The outer shell of a toy robot's rigid left arm, 200,000 a year, closes over an inner shell in the plane of the arm. From the shoulder axis in that plane (forward, up, outward), the inner shell brings a 15 mm light tube on the axis up to 6.4 outward, an 8 mm spigot 3.5 high at (8.3, -38.6) and a 2.3 mm screw at (26.4, -45.5), whose boss it meets 2 mm inward of the seam; a 30.4 mm lit disc seats at 6 outward, with 4.6 mm bosses 12.6 above and below the axis. A claw with a 21.6 mm neck, 27.2 mm flange and 3 mm wide key, 24.8 mm across, sits 38 mm from the elbow (6.0, -33.8), along an axis 42 degrees below level, and a child may pull its tips, 58 mm from the elbow, sideways with 67 N.

The slim upper arm decides the shape. It is 11.2 mm thick and starts 19 mm from the shoulder axis, with the load 61 mm further on: 4.1 N·m. The pull also acts 36 mm to the side of the upper arm's line, which twists it with 2.4 N·m. I make its wall 3.5 mm, against 1.8 elsewhere, which gives 135 mm³, 30 MPa in bending and 9 MPa of shear from the twist, or 34 MPa combined, if both shells act as one.

They only do that if they can't slide on each other. So the disc's seat has a 15.2 mm hole that takes the light tube, and a post in the elbow has an 8.2 mm hole for the spigot, both with lead-ins. I still expect more than 34 MPa at the root, where ABS may take a slight set; this needs testing.

The disc's bosses pass through two 5.1 mm holes, so its screws also clamp the shells. One more boss near the wrist takes the third screw. The wrist is half an eye with a key slot, which traps the claw's flange and stops it turning.

Everything faces the seam or the outside, so the ABS shell is moulded without slides.

CAD program (FreeCAD, mm):

```python
"""Left arm outer. The origin is on the shoulder axis in the seam's plane; X points backward, Y up and Z outward."""

import math
import FreeCAD as App
import Part
from FreeCAD import Vector

WALL = 1.8
DRAFT = 0.6
SCREW_D = 2.3
PILOT_D = 1.8
BOSS_D = 4.6
TUBE_WALL = 1.3
LUG_W = 3
POD_OUT = [(19, 0), (18.6, 3.4, 7), (16.8, 6.6, 2.2), (15.4, 6.6)]
UPPER_ARM, UPPER_ARM_D, UPPER_ARM_AIM, FOREARM_AIM = 34.3, 11.2, -100, -138
FOREARM = [(0, -1.6), (9.7, -0.6, 1.8), (17.5, 34.5, 5), (14.4, 37.7, 1), (11, 38)]
WRIST = 38
WRIST_R = 10.8
WRIST_KEY_R = 12.6
FOREARM_SCREW, POD_SCREW_R, ARM_JOINT = (23, 5), 12.6, -2  # along and above the forearm's axis
DISC_R = 15.2
DISC_Z = 6
PEG_D = 15
UPPER_ARM_WALL = 3.5
ELBOW_SPIGOT_AT = (5, -2)
ELBOW_SPIGOT_D = 8
ARM_SPIGOT_PLAY, ARM_SPIGOT_LEAD = 0.2, 0.4  # of the spigots in pod and elbow that key an arm's halves to each other
FAR = 150
Z_AXIS = Vector(0, 0, 1)


def polar(radius, angle, about=(0, 0)):
    return about[0] + radius * math.cos(math.radians(angle)), about[1] + radius * math.sin(math.radians(angle))


def heading(angle):
    return Vector(*polar(1, angle), 0)


def both(half):
    """A symmetric outline from the corners of its right half, bottom to top."""
    return [*half, *((-p[0], *p[1:]) for p in reversed(half) if p[0])]


def outline(corners, grow=0.0):
    """A face through corners (x, y) or (x, y, radius), grown all round."""
    spots = [Vector(p[0], p[1], 0) for p in corners]
    sense = math.copysign(1, sum(a.cross(b).z for a, b in zip(spots, spots[1:] + spots[:1])))
    ends = []
    for k, corner in enumerate(spots):
        come = (corner - spots[k - 1]).normalize()
        go = (spots[(k + 1) % len(spots)] - corner).normalize()
        turn = math.atan2(come.cross(go).z, come.dot(go))
        out = Vector(come.y + go.y, -come.x - go.x, 0).normalize() * sense
        spot = corner + out * (grow / math.cos(turn / 2))
        if len(corners[k]) < 3 or not corners[k][2]:
            ends.append([spot])
            continue
        bulge = math.copysign(1, turn * sense)
        r = max(corners[k][2] + grow * bulge, 0.1)
        leg = r * math.tan(abs(turn) / 2)
        ends.append([spot - come * leg, spot - out * (bulge * r * (1 / math.cos(turn / 2) - 1)), spot + go * leg])
    edges = []
    for here, there in zip(ends, ends[1:] + ends[:1]):
        if len(here) == 3:
            edges.append(Part.Arc(*here).toShape())
        edges.append(Part.makeLine(here[-1], there[0]))
    return Part.Face(Part.Wire(edges))


def lathe(half, grow=0.0):
    """The right half of a symmetric outline, grown all round."""
    right = Part.makeBox(FAR, 2 * FAR, 2, Vector(0, -FAR, -1))
    return outline(both(half), grow).common(right).Faces[0]


def slope(degrees):
    return math.tan(math.radians(degrees))


def turned(profile, origin=(0, 0), axis=Z_AXIS, across=Vector(1, 0, 0), angle=360):
    """The profile (radius, height) turned about the axis, starting in the direction across."""
    face = profile if isinstance(profile, Part.Face) else outline(profile)
    solid = face.revolve(Vector(0, 0, 0), Vector(0, 1, 0), angle)
    solid.Placement = App.Placement(Vector(*origin, 0), App.Rotation(across, axis, across.cross(axis)))
    return solid


def half_turned(profile, start, aim):
    """The half turn about a limb's axis that lies above Z = 0."""
    axis = heading(aim)
    return turned(profile, start, axis, Z_AXIS.cross(axis), 180)


def hollow(profile, start, aim):
    """A whole turn of the profile, its seam away from the half that it cuts."""
    return turned(profile, start, heading(aim), Vector(0, 0, -1))


def pin(spot, d, z0, z1, draft=DRAFT, seam=0):
    """A round post or core pin, d across at z0."""
    far = d / 2 - abs(z1 - z0) * slope(draft)
    return turned([(0, z0), (d / 2, z0), (far, z1), (0, z1)], spot, across=heading(seam))


def boss(spot, tip, root):
    """A screw boss from its tip to a wall."""
    return pin(spot, BOSS_D, tip, root, -DRAFT)


def pilot(spot, mouth, floor, d=PILOT_D):
    """The pilot hole of a tapping screw, with its lead-in and draft."""
    far = d / 2 - (floor - mouth) * slope(0.55)
    return turned([(0, mouth - 1), (SCREW_D / 2, mouth - 1), (SCREW_D / 2, mouth), (d / 2, mouth + 0.3), (far, floor), (0, floor)], spot)


def wall_at(room, spot):
    """How far outward the room reaches at this spot."""
    line = Part.makeLine(Vector(*spot, 0), Vector(*spot, FAR))
    return max(v.Z for v in line.common(room).Vertexes)


def ring(inner, outer, z0, z1):
    return [(inner, z0), (outer, z0), (outer, z1), (inner, z1)]


ELBOW = polar(UPPER_ARM, UPPER_ARM_AIM)
WRIST_SCREW, ELBOW_SPIGOT = (polar(above, FOREARM_AIM - 90, polar(along, FOREARM_AIM, ELBOW)) for along, above in (FOREARM_SCREW, ELBOW_SPIGOT_AT))
POD_SCREWS = [(0, -POD_SCREW_R), (0, POD_SCREW_R)]


def arm_room(wall=WALL):
    pod = [(POD_OUT[0][0] + 0.1, -(wall + 0.6)), POD_OUT[1], (POD_OUT[2][0] + 0.3, DISC_Z, 2.2)]
    fore = [p[:2] for p in FOREARM[1:3]]
    forearm = [FOREARM[0], fore[0], (fore[1][0] - 0.4, fore[1][1] - 1.8), (FOREARM[3][0] + 1, WRIST - 0.2), (0, WRIST + 0.35)]
    pod_room = turned(lathe(pod, -wall), across=heading(UPPER_ARM_AIM))
    upper_room = hollow(ring(0, UPPER_ARM_D / 2 - wall * UPPER_ARM_WALL / WALL, 10, UPPER_ARM + 4), (0, 0), UPPER_ARM_AIM)
    forearm_room = hollow(lathe(forearm, -wall), ELBOW, FOREARM_AIM)
    return pod_room.fuse(upper_room).fuse(forearm_room).removeSplitter()


def arm_shell():
    """Half of pod, upper arm and forearm, with the wrist's keyed eye."""
    # the shoulder pod's section from the seam to the axis, with a seat for the disc
    pod_profile = [(0, 0), *POD_OUT, (DISC_R + 0.1, DISC_Z), (0, DISC_Z)]
    shell = turned(pod_profile, across=heading(UPPER_ARM_AIM))
    shell = shell.fuse(half_turned(ring(0, UPPER_ARM_D / 2, 15, UPPER_ARM + 4), (0, 0), UPPER_ARM_AIM))
    shell = shell.fuse(half_turned([*FOREARM, (0, WRIST + 0.4)], ELBOW, FOREARM_AIM)).removeSplitter()
    shell = shell.cut(arm_room())
    shell = shell.cut(hollow(ring(0, WRIST_R + 0.15, WRIST - 4, WRIST + 2), ELBOW, FOREARM_AIM))
    key = Part.makeBox(5, 2 * WRIST_KEY_R + 0.2, LUG_W + 0.2, Vector(WRIST - 3, -WRIST_KEY_R - 0.1, -LUG_W / 2 - 0.1))
    key.rotate(Vector(0, 0, 0), Z_AXIS, FOREARM_AIM)
    key.translate(Vector(*ELBOW, 0))
    return shell.cut(key).removeSplitter()


def elbow_post():
    """From the seam to the forearm's wall, and joined to its back."""
    # the post's own seam lies inside the elbow's back wall
    post = pin(ELBOW_SPIGOT, ELBOW_SPIGOT_D + ARM_SPIGOT_PLAY + 2 * TUBE_WALL, 0, 20, -DRAFT, seam=20)
    return post.common(arm_room(WALL / 2))


def spigot_hole(spot, d, mouth, end):
    """The hole for a spigot that is d across, with its lead-in."""
    r, lead = (d + ARM_SPIGOT_PLAY) / 2, ARM_SPIGOT_LEAD
    return turned([(0, mouth), (r + lead, mouth), (r, mouth + lead), (r - (end - mouth) * slope(DRAFT), end), (0, end)], spot)


def make_left_arm_outer():
    room = arm_room()
    part = arm_shell().fuse(elbow_post()).removeSplitter()
    part = part.cut(spigot_hole(ELBOW_SPIGOT, ELBOW_SPIGOT_D, 0, 20).common(room))
    part = part.fuse(boss(WRIST_SCREW, ARM_JOINT, 20).common(arm_room(WALL / 2))).removeSplitter()
    part = part.cut(pilot(WRIST_SCREW, ARM_JOINT, wall_at(room, WRIST_SCREW) - 0.3))
    for spot in POD_SCREWS:
        part = part.cut(Part.makeCylinder((BOSS_D + 0.5) / 2, 7, Vector(*spot, 3)))
    part = part.cut(spigot_hole((0, 0), PEG_D, DISC_Z - WALL, 10))  # the shoulder lamp shines through this spigot to the disc
    return part.removeSplitter()


result = make_left_arm_outer()
Part.show(result)
```
